A robot's forearm is balanced by a block on a crank behind the shoulder. This part adds mass on the block's right-hand side.

Requirements, measured from the shoulder axis (back and up) and the robot's middle plane:

- At least 160 kg, with its centre of mass at least 1650 mm behind the axis.
- It sits against the block's flat side, 594 mm from the middle plane. That side spans 1490 to 2220 back and about 5 to 485 up; from 1490 to 1800 back its top is only 430 up.
- The block has four M20 threads there, at 1562 and 1645 back, 168 and 368 up.
- It swings with the crank at up to 14°/s. Nothing may stick out that could catch a sling or a sleeve.
- Indoor cell, dust and splashes.
- 40 a year.

Mass is the whole job, so plain cast iron is enough, poured in sand. Only the back is milled, to sit flat on the block.

The outline follows the block's side, though at the top it stands up to 72 mm above it, and is 156 mm thick at most. Solid, it would weigh nearly 300 kg. Two stepped pockets, open at the back, bring it to about 190 kg and leave an outer wall of about 35 to 85 mm, thinnest at the rear. Its centre of mass lies about 1.8 m behind the axis.

Inside the pockets, a ⌀52 column stands round each screw, so the clamp force runs straight to the joint face and doesn't bend the wall. The M20 heads sit in counterbores 26 mm deep and stay below the surface. The outer face slopes away toward the rear, and the outline's corners are rounded.

For lifting, the top edge has an M16 thread, 30 mm deep with a level ⌀40 spot face, at 1810 back, above the centre of mass. From an eye in the outer wall between the screws, 1604 back and about 200 mm ahead of the centre of mass, 190 kg would swing rear end down. The thread lies 672 from the middle plane, which keeps the spot face 3 mm clear of the sloping outer face. The centre of mass is less than 10 mm farther out, so the part hangs within about 2° of upright. An eyebolt carries it so to the level crank, and comes out once the four screws are tight.

The block closes the pockets. They go no higher than 420 up, 10 mm below the block's top where that is lowest. If the larger one followed the part's own top edge, it would rise up to 20 mm above the block between about 1615 and 1880 back, and dust and splashes would get in through that slot, as they would through an eye. The lower pockets and the unbroken wall add about 10 kg.

The model, in CadQuery:

```python
"""Right ballast."""

import math
import cadquery as cq

CRANK_HEAD_X = -1490
WEIGHT_HALF = 594
BALLAST_FACE = 750
BALLAST_SIDE = [(CRANK_HEAD_X, 15, 15), (CRANK_HEAD_X, 435, 15), (-1620, 485, 30), (-1940, 515, 30), (-2205, 450, 30), (-2232, 215, 30), (-2130, 128, 30), (-1800, 62, 30)]
BALLAST_TIP = [(-1500, 40, 15), (-1500, 420, 15), (-1620, 462, 30), (-1800, 448, 30), (-1830, 420, 30), (-1840, 170, 30), (-1815, 105, 30), (-1750, 78, 30)]
# They stay below the block's top, 430 up at its lowest, so that its flat side closes them
BALLAST_POCKETS = [([(-1538, 68, 15), (-1538, 420, 15), (-2158, 420, 30), (-2178, 240, 30), (-2105, 180, 30), (-1790, 112, 30)], BALLAST_FACE - 85),
                   ([(-1542, 74, 15), (-1542, 414, 15), (-1900, 414, 30), (-1900, 160, 30), (-1780, 122, 30)], BALLAST_FACE - 62)]
BALLAST_SCREWS = [(x, z) for x in (-1562, -1645) for z in (168, 368)]
# For an eyebolt above the centre of mass; the frame lies on its spot face, which is level though the top edge slopes
BALLAST_LIFT = (-1810, -672, 499)


def side_plane(z):
    return cq.Workplane("XZ", origin=(0, -z, 0))


def outline(points, z):
    """A closed wire through the points; the third number rounds that corner."""
    wire = side_plane(z)
    for i, (x, y, radius) in enumerate(points):
        p = cq.Vector(x, y)
        a = (cq.Vector(*points[i - 1][:2]) - p).normalized()
        b = (cq.Vector(*points[(i + 1) % len(points)][:2]) - p).normalized()
        half = a.getAngle(b) / 2
        run = radius / math.tan(half)
        start, end = p + a * run, p + b * run
        middle = p + (a + b).normalized() * (radius / math.sin(half) - radius)
        wire = wire.lineTo(start.x, start.y) if i else wire.moveTo(start.x, start.y)
        wire = wire.threePointArc(middle, end)
    return wire.close()


# The block and its tapered face
shoulder = BALLAST_FACE - 55
tip = cq.Solid.makeLoft([outline(BALLAST_SIDE, shoulder).val(), outline(BALLAST_TIP, BALLAST_FACE).val()], True)
body = outline(BALLAST_SIDE, WEIGHT_HALF).extrude(shoulder - WEIGHT_HALF).union(cq.Workplane(obj=tip))

for pocket, floor in BALLAST_POCKETS:
    body = body.cut(outline(pocket, WEIGHT_HALF).extrude(floor - WEIGHT_HALF))

# Screw bosses and their M20 clearance holes
bosses = side_plane(WEIGHT_HALF).pushPoints(BALLAST_SCREWS).circle(26).extrude(BALLAST_FACE - 50 - WEIGHT_HALF)
body = (
    body.union(bosses)
    .copyWorkplane(side_plane(BALLAST_FACE))
    .pushPoints(BALLAST_SCREWS)
    .cboreHole(22, 33, 26)
)

# Spot face and M16 thread, 30 deep
lift_hole = (
    cq.Workplane("XZ", origin=BALLAST_LIFT)
    .polyline([(0, 6.5), (20, 6.5), (20, 0), (8, 0), (8, -30), (7, -30), (7, -36), (0, -40.2)])
    .close()
    .revolve(360, (0, 0), (0, 1))
)

result = body.cut(lift_hole)
```
